This part closes the lower rear of a dispensing robot's 440 mm wide base, holds its connectors and lets cooling air in and out. From the middle of the bed's lower rear edge (x right as seen from the front, z up), M4 threads wait at x ±207.5, z 45 and x ±100, z 7.5; a removable hatch lies above z 82 and, within x ±62, above z 58, while inside a solid support fills x ±62 from 33 mm ahead of the panel, and a motor drive x 92 to 168 from 29 mm ahead. It must take a C14 mains inlet (27 x 31.5 mm body 45 mm deep, screws 40 mm apart), a 9-way D-sub socket, a 12 mm round socket and an earth screw, and stand up to wiping with alcohol, in 300 machines a year.

Nothing here needs a bend, so it is a flat laser-cut blank of 1.5 mm stainless 304. It needs no paint, which also helps the earth screw make contact.

The connectors are all on the left. On the right a drive stands 29 mm behind the panel, and in the middle a support stands 33 mm behind it; the inlet alone is 45 mm deep before its wires bend.

Those two shallow places take the air slots instead: two fields of nine, each slot 4 mm wide, 44 mm long on the right and 30 mm in the middle. Together they open about 2,600 mm², and 4 mm keeps fingers out.

The top edge and its notch stay 0.3 mm clear of the hatch, so that the hatch comes off alone. Four 4.5 mm holes take the fixing screws. At 440 mm the panel is long for a tumbler, so its edges are broken on the mill.

CAD program (FreeCAD, mm):

```python
"""Rear panel. Drawn flat: y is the height above the bench, with the bed's lower edge at y 22; z points into the base."""

import FreeCAD as App
import Part
from FreeCAD import Vector

CLEARANCE = {3: 3.4, 4: 4.5, 5: 5.5, 6: 6.6, 8: 9}  # ISO 273 medium
SHEET = 1.5
BASE_W = 440
BED_Z = 22
BED_T = 15
BED_TOP = BED_Z + BED_T
SKIM = 1
BED_SEAT = BED_TOP - SKIM
PEDESTAL = (124, 30, 68)
SIDE_W = 25
SIDE_PORTS = (31, 77)
SIDE_X = (BASE_W - SIDE_W) / 2
DECK_PLAY = 0.3
HATCH_BOTTOM = 80
HATCH_W = 124
INLET_AT = (-165, 78)
INLET_CUT = (27.5, 32)
INLET_SCREWS = 40
TRIGGER_AT = (-122, 88)
GX_HOLE = 12.2
PC_PORT_AT = (-90, 88)
DSUB_CUT = (20.5, 11.4)
DSUB_SCREWS = 25
JACK_HOLE = 3.1
REAR_VENT_W = 4
REAR_VENT_PITCH = 10
REAR_VENTS = 9
REAR_VENT_FIELDS, REAR_SCREW_X = {(125, 70): 44, (0, 57): 30}, 100  # middle and length of the slots: air comes in by one field and leaves by the other
PANEL_EARTH_AT = (-110, 52)
Y_SEAT = BED_SEAT + PEDESTAL[2]
BOTH = (-1, 1)


def mirrored(half):
    """A whole outline from its right half."""
    return [*half, *[(-a, b) for a, b in reversed(half)]]


def round_corners(plate, radius):
    """A plate with all its upright edges rounded."""
    return plate.makeFillet(radius, [e for e in plate.Edges if e.BoundBox.ZLength > SHEET / 2])


def hole(at, diameter):
    return Part.makeCylinder(diameter / 2, SHEET, Vector(*at, 0))


def window(at, size, radius):
    """A rectangular cutter with rounded corners, centred on a point."""
    corner = Vector(at[0] - size[0] / 2, at[1] - size[1] / 2, 0)
    return round_corners(Part.makeBox(*size, SHEET, corner), radius)


def slot(at, centres, width, angle=0):
    """A slot cutter, given the distance between the centres of its ends."""
    c, r = centres / 2, width / 2
    outline = [
        Part.LineSegment(Vector(-c, -r, 0), Vector(c, -r, 0)),
        Part.Arc(Vector(c, -r, 0), Vector(c + r, 0, 0), Vector(c, r, 0)),
        Part.LineSegment(Vector(c, r, 0), Vector(-c, r, 0)),
        Part.Arc(Vector(-c, r, 0), Vector(-c - r, 0, 0), Vector(-c, -r, 0)),
    ]
    face = Part.Face(Part.Wire([g.toShape() for g in outline]))
    face.Placement = App.Placement(Vector(*at, 0), App.Rotation(Vector(0, 0, 1), angle))
    return face.extrude(Vector(0, 0, SHEET))


REAR_SCREWS = [(s * x, z) for s in BOTH for x, z in ((SIDE_X, BED_SEAT + SIDE_PORTS[0]), (REAR_SCREW_X, BED_Z + BED_T / 2))]

top, notch = Y_SEAT - DECK_PLAY, HATCH_W / 2 + DECK_PLAY
outline = [Vector(x, y, 0) for x, y in mirrored([(BASE_W / 2, BED_Z), (BASE_W / 2, top), (notch, top), (notch, HATCH_BOTTOM - DECK_PLAY)])]
panel = Part.Face(Part.makePolygon(outline + outline[:1])).extrude(Vector(0, 0, SHEET))
panel = round_corners(panel, 1)

cuts = [hole(at, CLEARANCE[4]) for at in (*REAR_SCREWS, PANEL_EARTH_AT)]
cuts.append(window(INLET_AT, INLET_CUT, 2))
for s in BOTH:
    cuts.append(hole((INLET_AT[0] + s * INLET_SCREWS / 2, INLET_AT[1]), CLEARANCE[3]))
cuts.append(window(PC_PORT_AT, DSUB_CUT, 2))
cuts.append(slot(PC_PORT_AT, DSUB_SCREWS, JACK_HOLE))
cuts.append(hole(TRIGGER_AT, GX_HOLE))
for (x, y), length in REAR_VENT_FIELDS.items():
    for i in range(REAR_VENTS):
        at = (x + (i - (REAR_VENTS - 1) / 2) * REAR_VENT_PITCH, y)
        cuts.append(slot(at, length - REAR_VENT_W, REAR_VENT_W, 90))

result = panel.cut(cuts)
Part.show(result)
```
